A capacitive probe, 20 mm in diameter and 4 mm thick, must face a target on a moving platform across a gap of 0.5 mm. Your part holds the probe on the frame and must itself be earthed. The fitter sets the gap with a shim, from behind.

Datum: the frame's bolting face is z 0, with z towards the stage's front; y points at the platform; x 0 is the probe's middle. The target's face is at y 4.05, and the probe's axis at z 6. The platform's edge is at y 0.35 and comes 0.135 mm closer.

From z 0 to the front face at z 29.5 the frame has a window, x ±19, y -9.3 to 0.35, corner radius 2 mm, which the part should fill against dust. Behind z 0 there is a bay 22 mm deep, reaching to y -25. M4 threads are at x ±11, y -16.5. Room air; 200 a year.

The part is an L: a block that fills the window, and a foot that bolts to the frame from behind. It is milled from 6061-T6 bar in three set-ups. It stays bare, because an anodised skin would insulate the foot through which the part is earthed.

The block is 37.4 x 9.0 mm with 1.7 mm corner radii, so it has 0.3 mm of play in the window, and it ends flush with the front. The foot is 23 mm long and 6 mm thick. Its 5 mm holes let the M4 screws shift by 0.5 mm, more than the window's play, so the gap can be set before they are tightened.

A round nest, 20.1 mm wide and 0.5 mm deep, centres the probe at z 6 while it is bonded. With 0.05 mm of adhesive under the probe, the nominal gap comes to 0.5 mm.

CAD program (OpenSCAD, mm):

```openscad
// Sensor carrier. Origin: on the foot's bearing face, in the middle of the face that takes the probe.

$fn = 96;
eps = 0.01;

FRAME_Z = 51.5;
SLIT = 0.35;
END_Y = 76.5;
WINDOW_W = 38;
WINDOW_R = 2;
WINDOW_Y = [-86, -END_Y + SLIT / 2];
AXIS_Z = 28;  // the probe's axis; like FRAME_Z and BAY_Z, measured from the stage's back
CARRIER_PLAY = 0.3;
CARRIER_BREAK = 0.4;
CARRIER_W = WINDOW_W - 2 * CARRIER_PLAY;
CARRIER_TOP = -END_Y - SLIT / 2;
CARRIER_H = CARRIER_TOP - WINDOW_Y[0] - CARRIER_PLAY;
CARRIER_R = WINDOW_R - CARRIER_PLAY;
FOOT_H = 23;
FOOT_T = 6;
FOOT_HOLE = 5;
FOOT_SCREWS = [[-11, -16.5], [11, -16.5]];
PROBE_D = 20;
NEST_D = PROBE_D + 0.1;
NEST_DEPTH = 0.5;
BAY_Z = 22;

// places its children at the corner centres of a carrier-wide outline, h deep from y = 0
module corners(h) {
    for (x = [-1, 1] * (CARRIER_W / 2 - CARRIER_R), y = [-CARRIER_R, CARRIER_R - h])
        translate([x, y, 0]) children();
}

module upright() {
    height = FRAME_Z - BAY_Z;
    hull() corners(CARRIER_H) {
        translate([0, 0, -eps])
            cylinder(r = CARRIER_R, h = height - CARRIER_BREAK + eps);
        translate([0, 0, height - CARRIER_BREAK])
            cylinder(r1 = CARRIER_R, r2 = CARRIER_R - CARRIER_BREAK, h = CARRIER_BREAK);
    }
}

module foot() {
    translate([0, 0, -FOOT_T])
        linear_extrude(FOOT_T)
            difference() {
                hull() corners(FOOT_H) circle(CARRIER_R);
                // the holes' play lets the sensor gap be set against a shim
                for (p = FOOT_SCREWS)
                    translate(p) circle(d = FOOT_HOLE);
            }
}

difference() {
    union() {
        upright();
        foot();
    }
    // nest for the probe
    translate([0, eps, AXIS_Z - BAY_Z])
        rotate([90, 0, 0])
            cylinder(d = NEST_D, h = NEST_DEPTH + eps);
}
```
